A doll's bed for indoor play stands on four corner posts, two of them of this hand, so 20,000 are needed a year; each may see 133.5 N pressing down and 66.8 N pulling its castor out of the foot. The castor brings a barbed socket 16 mm long and 10.3 mm over the barbs, for a nominal 10 mm hole, and a stem that reaches 20 mm up from the foot. Seen from the bed's outer end, with heights from the foot, a round-edged tenon 110 mm high, 6 mm thick and 12 mm long enters from the right, centred 220.5 mm up and 1.5 mm outward of the post's axis, while 12 × 24 mm rails meet the far face at 147 and 294 mm, each drawn up by a 3.5 × 45 mm countersunk screw that needs 24 mm in the rail, with a 5 × 25 mm dowel 7 mm above the lower screw.

The socket sets the section. Beech strip 19 mm square leaves 4.45 mm of wall round its hole, which is 10.1 mm wide so that the barbs grip without splitting the foot, and 23 mm deep so that the stem ends clear.

The same 19 mm lets the screw, sunk 0.5 mm, enter the rail by 26.5 mm. It passes through a 4 mm clearance hole with an 8 mm countersink. The dowel's blind hole is 5.1 mm wide and 13 mm deep.

The mortise is 6.2 × 110.2 mm and 12.5 mm deep, with the round ends that a cutter leaves. It spans 165 to 276 mm above the foot, between the two screws and clear of the dowel, so no holes meet. Its outer wall is 4.9 mm.

The post is 320 mm tall and ends 14 mm above the top rail. Its long edges have a 3 mm radius and its top a 1 mm chamfer for small hands. It is sawn, mortised, drilled and whitewashed.

The model, in CadQuery:

```python
"""Left post."""

import cadquery as cq

POST, POST_H, POST_R, POST_CHAMFER = 19, 320, 3, 1
POST_Z = 42
LOW_Z, TOP_Z = 189, 336
SCREW_HOLE = 4
SINK_D = 8
DOWEL_UP = 7
DOWEL_HOLE = 5.1
DOWEL_IN = 13
PANEL_T = 9
PANEL_R = 3
TENON_L = 12
TENON_H = 110
TENON_T = 2 * PANEL_R
TENON_Z = (LOW_Z + TOP_Z) / 2
TENON_OUT = (PANEL_T - TENON_T) / 2  # flush with the outer face and cut to size from it, whatever the sheet's thickness
MORTISE_W, MORTISE_L, MORTISE_DEPTH = TENON_T + 0.2, TENON_H + 0.2, TENON_L + 0.5  # its ends set the panel's height
SOCKET_HOLE, SOCKET_IN = 10.1, 23  # the socket's 10 mm hole, eased for beech so that the barbs do not split the foot
hand = 1

post = (
    cq.Workplane("XY")
    .rect(POST, POST)
    .extrude(POST_H)
    .edges("|Z")
    .fillet(POST_R)
    .faces(">Z")
    .edges()
    .chamfer(POST_CHAMFER)
)
post = (
    post.copyWorkplane(cq.Workplane("YZ", origin=(hand * POST / 2, 0, 0)))
    .pushPoints([(-TENON_OUT, TENON_Z - POST_Z)])
    .slot2D(MORTISE_L, MORTISE_W, 90)
    .cutBlind(-hand * MORTISE_DEPTH)
)
post = (
    post.copyWorkplane(cq.Workplane("XZ", origin=(0, -POST / 2, 0)))
    .pushPoints([(0, LOW_Z - POST_Z), (0, TOP_Z - POST_Z)])
    .cskHole(SCREW_HOLE, SINK_D, 90)
)
post = (
    post.copyWorkplane(cq.Workplane("ZX", origin=(0, POST / 2, LOW_Z + DOWEL_UP - POST_Z)))
    .pushPoints([(0, 0)])
    .hole(DOWEL_HOLE, DOWEL_IN)
)
post = (
    post.copyWorkplane(cq.Workplane("YX"))
    .pushPoints([(0, 0)])
    .hole(SOCKET_HOLE, SOCKET_IN)
)

result = post
```
